- Ties a robot wrist joint's main bearing to the fixed ring of its strain wave gear, and keeps the two concentric.
- z = 0 is the face that meets the clamp ring; z runs toward the motor.
- Bearing: 80 mm outside, from z = 1.5 to 14.5.
- Ring gear: 70 mm outside, z = 42.8 to 50.3. Sixteen M3 screws on a 62 mm circle, the first at 11.25°, come through it from behind, and reach 5 mm past its front face.
- The motor's plate grips the gear's rim from z = 47.3 on.
- Turning inside: sensor rim 60 mm across up to z = 20.5, then a thin flexing cup, 50.4 mm across.
- Clamp ring and housing, on a 46 mm radius: eight M3 from 0°, two M3 at 22.5° and 202.5°, a pressed 4 mm dowel at 112.5°.
- 50 Nm peak torque, 100 Nm tilt; grease inside.
- Needed: 1,500 a year.

Concentricity decides the process: a stepped tube of 6061-T6, turned, then drilled and tapped from both ends and anodised.

The bearing sits in an 80 mm bore, 14.5 mm deep, against a 3.5 mm shoulder. The ring gear sits in a pilot 70.008 mm across and 3 mm deep, so it has almost no play. The case ends at z = 45.8, 1.5 mm short of the motor's plate, so both pilots can grip the gear.

A 5.1 mm deck under the gear takes the 5 mm of screw. Its 53.8 mm hole clears the cup by 1.7 mm.

Between the seats the wall is 3 mm. At 50 Nm its shear is 50,000 / (2π × 37² × 3) = 1.9 MPa, so it could be thinner for strength alone. The front flange is 101 mm across and 7 mm thick, with the ten threads and the dowel hole going right through.

The model, in build123d:

```python
"""Gear case 20. The face that meets the clamp ring, the brief's z = 0, lies at z = 11 here."""

import math
from build123d import *

class Sizes:
    """A named list of sizes; like= takes over those of another list."""

    def __init__(self, like=None, **sizes):
        vars(self).update(vars(like) if like else {}, **sizes)


def polar(radius, angle):
    return radius * math.cos(math.radians(angle)), radius * math.sin(math.radians(angle))


def circle_of(radius, count, start=0):
    return [polar(radius, start + k * 360 / count) for k in range(count)]


RATIO, EFFICIENCY = 100, 0.8
CLOSE_PLAY = 0.004  # added to the radius of the H6 pilot that centres the ring gear
HUB_OVER = 0.04
LEAD_IN = 0.4
DOWEL_UNDER = 0.02  # off the reamer for a dowel that is pressed in
BAND = 1.5
SOCKET_WALL = 5.5
O_RING = Sizes(cord=1.5, deep=1.15, room=2, lip=1.3, stretch=1.02, step=0.7, land=3.2, ramp=4.4)  # squeezed 23%, its groove 77% full


def groove(floor, mouth, low, width):
    return Sizes(floor=floor, mouth=mouth, low=low, high=low + width, width=width)


def socket_sizes(radius, width, screw, length, count, rim):
    bore = radius - BAND - SOCKET_WALL
    seal = bore - O_RING.step
    return Sizes(radius=radius, seat=radius - BAND, bore=bore, seal=seal, width=width, screw=screw, length=length, inner=bore - rim,
                 groove=groove(seal - O_RING.deep, seal, O_RING.lip - width, O_RING.room), sunk=SOCKET_WALL + rim - length, screw_z=-width / 2 - 0.5,
                 angles=[(k + 0.5) * 360 / count for k in range(count)], key_angle=360 / count)


WRIST_SOCKET = socket_sizes(65, 16, 4, 10, 12, 6)
CASE_Z, CASE_FLANGE, BEARING_Z = 11, 7, 12.5
SEAL_WIDTH = 4
SPLINE_PILOT = 3
SPLINE_SCREWS, CUP_SCREWS = 16, 8
BALL_WIDTH = 7
WASHER_HEIGHT = 2
SPLINE_GRIP = 3.5
CAM_HUB = 4
DOWEL = 4
SNAP_RING = Sizes(thick=1, wall=2, deep=0.5, gap=2)
STANDOFF = 55
SMALL_PLUGS = {"axis": [(-29, 0), (-31, -13), (-33, 12)], "side": [(29, -3), (18, -3), (30, 9)], "motor": (0, -43), "winding": (-14, -44), "brake": (-46, 0),
               "motor encoder": (9, 45), "joint encoder": (-9, 45), "torque": (-17, 0), "cap": (28, 20)}


def drive_sizes(**given):
    """Adds the radii and the stations along the axis that follow from the catalogue parts."""
    s = Sizes(**given)
    s.bolt_r = s.bearing_od / 2 + s.mount_screw + 3
    s.case_r = s.bolt_r + 4.5
    s.bulkhead_r = s.seal_r + 9.5
    s.body_r = s.spline_od / 2 + 3.5
    s.hub_r, s.tube_r = s.boss_d / 2, s.tube / 2
    s.tie_r = s.stator_od / 2 + s.tie_screw / 2 + 3.8
    s.motor_r = s.tie_r + 3.5
    s.seat_r = max(s.plate_r, s.motor_r)
    s.ledge_r = s.stator_od / 2 - s.stator_rim + 1
    s.drum_r = s.journal / 2 + 2 + HUB_OVER if s.hubbed else s.rotor_bore / 2 - 0.015
    s.sensor_z = BEARING_Z + s.bearing_width
    s.cup_z = s.sensor_z + s.sensor
    s.spline_z = s.cup_z + s.cup_depth
    s.plate_z = s.spline_z + s.spline_width
    s.tube_seal_z, s.shaft_seal_z = s.spline_z - CAM_HUB, s.plate_z + 1.5 + SEAL_WIDTH  # their backs; the lips face the gear
    s.carrier_z = s.plate_z + SPLINE_GRIP + s.gear_screw + 0.2
    s.front_ball_z, s.stack_z = s.plate_z + 7, s.plate_z + s.stack_gap
    s.tie_z = s.plate_z - (1 if s.stator_od > s.spline_od else SPLINE_PILOT)
    s.collar_z = s.stack_z + s.stack + 2
    s.rear_ball_z = s.collar_z + 3.5
    s.brake_z = s.rear_ball_z + BALL_WIDTH + WASHER_HEIGHT + 2
    s.board_z = s.brake_z + STANDOFF
    s.ring_r, s.bracket_r = s.brake_r - 8, s.brake_r + 2
    s.posts = [(x, side * y) for x, y in s.posts for side in (1, -1)]
    s.lug_angles = [45 + 90 * k + a for k in range(4) for a in s.lugs]
    s.cup_spots, s.spline_spots = circle_of(s.cup_pcd / 2, CUP_SCREWS, 180 / CUP_SCREWS), circle_of(s.spline_pcd / 2, SPLINE_SCREWS, 180 / SPLINE_SCREWS)
    s.tie_spots = circle_of(s.tie_r, 4, s.tie_angle)
    s.seat_flat = max(s.stator_od / 2, round(s.tie_spots[0][0]) + 0.5) + 3.5
    s.shaft_groove = groove(s.journal / 2 - SNAP_RING.deep, s.journal / 2 + 0.2, s.front_ball_z - SNAP_RING.thick, SNAP_RING.thick)
    s.plate_groove = groove(s.ball_od / 2 + SNAP_RING.deep, s.ball_od / 2, s.front_ball_z + BALL_WIDTH, SNAP_RING.thick)
    s.amps, s.peak_amps = (round(torque / (RATIO * EFFICIENCY) * s.motor_amps / s.motor_torque, 1) for torque in (s.rated, s.peak))
    return s


SMALL = drive_sizes(
    size=20, socket=WRIST_SOCKET, rated=35, peak=50, speed=225, motor_torque=0.5, motor_amps=5.5, phase_leads=1, lead_notch=10, plugs=SMALL_PLUGS,
    bearing_bore=50, bearing_od=80, bearing_width=13, seal_r=30, mount_screw=3, mount_count=8,
    web=6, sensor=7, spoke=4, lug_r=22, lugs=(-15, 15), lug_screw=3, lug_length=25, amplifier_r=36,
    spline_od=70, spline_width=7.5, spline_pcd=62, pitch_d=50.8, cup_depth=21.3, boss_d=32, boss=4.3, cup_bore=16, cup_pcd=24,
    cup_screw=5, cup_length=12, gear_screw=3, spline_length=16,
    stator_od=60, stator_id=43, stator_rim=1.8, slots=18, poles=20, stack=10, stack_gap=19, winding=4.5, rotor_bore=33, hubbed=False,
    journal=25, ball_od=37, washer_strip=0.5, tail=22, shaft_bore=18, tube=15, tube_ball_od=21, bridge=26, tie_screw=3, tie_length=45, tie_angle=45,
    brake_r=30, plate_r=52, posts=[(23, 35), (-24, 41)])


def chamfered(section):
    """A half section (r, z), anticlockwise, with a lead-in on each square outside corner."""
    points = [Vector(*p) for p in section]
    out = []
    for a, b, c in zip(points[-1:] + points, points, points[1:] + points[:1]):
        u, v = (b - a).normalized(), (c - b).normalized()
        square = u.cross(v).Z > 0.99 and b.X > 0 and min((b - a).length, (c - b).length) > 2 * LEAD_IN + 0.15
        out += [b - u * LEAD_IN, b + v * LEAD_IN] if square else [b]
    return [(round(p.X, 3), round(p.Y, 3)) for p in out]


def turned(section):
    """The solid that a half section (r, z) sweeps round z."""
    return Solid.revolve(Face(Wire.make_polygon([(-r, 0, z) for r, z in section])), 360, Axis.Z)


def holes(kind, d, spots, start, end, blind=False):
    """A pattern of holes along z. kind: drill, tap, ream, or flat for a counterbore."""
    return Sizes(kind=kind, d=d, spots=spots, start=start, end=end, blind=blind)


def bores(patterns):
    return [Solid.make_cylinder(p.d / 2, abs(p.end - p.start), Plane((x, y, min(p.start, p.end)))) for p in patterns for x, y in p.spots]


def mount_spots(s):
    """Mounting screws, clamp ring screws and the dowel share one circle."""
    step = 180 / s.mount_count
    return circle_of(s.bolt_r, s.mount_count), circle_of(s.bolt_r, 2, step), [polar(s.bolt_r, 90 + step)]


def gear_case_section(s):
    seat, room, cup, spline = s.bearing_od / 2, s.body_r - 3, s.pitch_d / 2 + 1.5, s.spline_od / 2 + CLOSE_PLAY
    deck, top = s.spline_z - 1.7 * s.gear_screw, s.spline_z + SPLINE_PILOT
    return chamfered([(cup, deck), (room, deck), (room, s.sensor_z + 2), (room + 1, s.sensor_z + 1), (room + 1, s.sensor_z), (seat, s.sensor_z), (seat, CASE_Z), (s.case_r, CASE_Z),
                      (s.case_r, CASE_Z + CASE_FLANGE), (seat + 3.5, CASE_Z + CASE_FLANGE), (seat + 3.5, s.sensor_z + 3.5), (s.body_r, s.sensor_z + 3.5),
                      (s.body_r, top), (spline, top), (spline, s.spline_z), (cup, s.spline_z)])


def gear_case_holes(s):
    screws, keepers, dowel = mount_spots(s)
    back = CASE_Z + CASE_FLANGE
    return [holes("tap", s.mount_screw, screws, CASE_Z, back), holes("tap", 3, keepers, CASE_Z, back), holes("ream", DOWEL - DOWEL_UNDER, dowel, CASE_Z, back),
            holes("tap", s.gear_screw, s.spline_spots, s.spline_z, s.spline_z - 1.7 * s.gear_screw)]


s = SMALL

with BuildPart() as case:
    add(turned(gear_case_section(s)))
    add(bores(gear_case_holes(s)), mode=Mode.SUBTRACT)

result = case.part
```
